A small tracked carrier tensions each track with a rear idler wheel, held in a sliding fork. This part is one side of that fork; two stand 122 mm apart. Datum: the idler's axle, with "ahead" toward the frame.
- Axle: an M10 bolt draws it, through a 30 mm shim washer, against the inner face.
- Bridge: a 12 mm plate, 60 high, joins the two sides. It lies from 149 to 161 ahead and from 24 to 84 above the axle.
- Nothing may pass 161 ahead, since the fork draws in to the frame there.
- The track's inner face runs at 120 mm radius round the axle.
- Load per side: 7.5 kN ahead from the track, or 2.8 kN upward from the ground together with 1.5 kN sideways in a turn. The clamped axle keeps both sides parallel.
- Mud and stones. 1,200 a year.

The side has to drop from the bridge to an axle 54 mm below its middle and stay stiff sideways. A flat plate does both, so I cut it by laser from 8 mm S355 and weld it to the bridge.

The section at the bridge decides the steel. It is 60 high and 8 thick. The upward load bends it with 2.8 kN × 149 mm, or 87 MPa. The sideways load, shared between bridge and axle, adds 1.5 kN × 149 / 2 over 640 mm³, or 175 MPa. Together that is about 260 MPa, too much for mild steel and within S355.

From the full height at the bridge the outline runs down to a rounded end about the axle, 26 mm behind it, well inside the track. The inner corners are rounded so that no notch starts a crack. The axle hole is 11 for the M10 bolt. Long cut edges are broken by 0.3 for the hands and the paint.

The model, in FreeCAD:

```python
"""Fork cheek. About the idler's axle."""

import math
import FreeCAD as App
import Part
from FreeCAD import Vector

EDGE_BREAK = 0.3  # on the cut edges of sheet that a hand meets
CLEAR = {3: 3.2, 4: 4.5, 6: 6.6, 8: 9, 10: 11, 12: 13.5, 16: 17.5}
TREAD = 18
CARCASS = 18
RUN_Z = TREAD + CARCASS
IDLER_R = 120
IDLER_Y, IDLER_Z = -851, RUN_Z + IDLER_R  # for a track of 50 links
TUBE = 60
BEAM_TOP = 180
BEAM_REAR = -645
CROSS_Z = BEAM_TOP + TUBE / 2
RETRACTION = 45
FORK_T = 8
FORK_Y = BEAM_REAR - RETRACTION


def outline(*corners):
    """A face through corners (x, y), or (x, y, radius) where they are rounded."""
    spots, runs = [Vector(c[0], c[1], 0) for c in corners], []
    for k, corner in enumerate(corners):
        here = spots[k]
        back, on = (spots[k - 1] - here).normalize(), (spots[(k + 1) % len(spots)] - here).normalize()
        if len(corner) > 2 and corner[2]:
            half = back.getAngle(on) / 2
            reach, rise = corner[2] / math.tan(half), corner[2] / math.sin(half) - corner[2]
            runs.append([here + back * reach, here + (back + on).normalize() * rise, here + on * reach])
        else:
            runs.append([here])
    edges = []
    for run, following in zip(runs, runs[1:] + runs[:1]):
        if len(run) > 1:
            edges.append(Part.Arc(*run).toShape())
        if (run[-1] - following[0]).Length > 1e-6:
            edges.append(Part.LineSegment(run[-1], following[0]).toShape())
    return Part.Face(Part.Wire(edges))


def cut_edges(sheet):
    """The long square edges that the laser leaves on a sheet piece."""
    return [e for e in sheet.Edges
            if e.Length > 20 and len(e.Vertexes) == 2 and abs(e.CenterOfMass.z - FORK_T / 2) > 1]


deburred = True

back, level = FORK_Y - IDLER_Y, CROSS_Z - IDLER_Z
cheek = outline(
    (-26, -26, 24),
    (50, -26, 40),
    (back - 45, level - TUBE / 2, 20),
    (back, level - TUBE / 2),
    (back, level + TUBE / 2),
    (back - 70, level + TUBE / 2, 40),
    (-26, 22, 24),
).extrude(Vector(0, 0, FORK_T))
cheek = cheek.cut(Part.makeCylinder(CLEAR[10] / 2, FORK_T + 2, Vector(0, 0, -1)))
if deburred:
    cheek = cheek.makeChamfer(EDGE_BREAK, cut_edges(cheek))

result = cheek
Part.show(result)
```
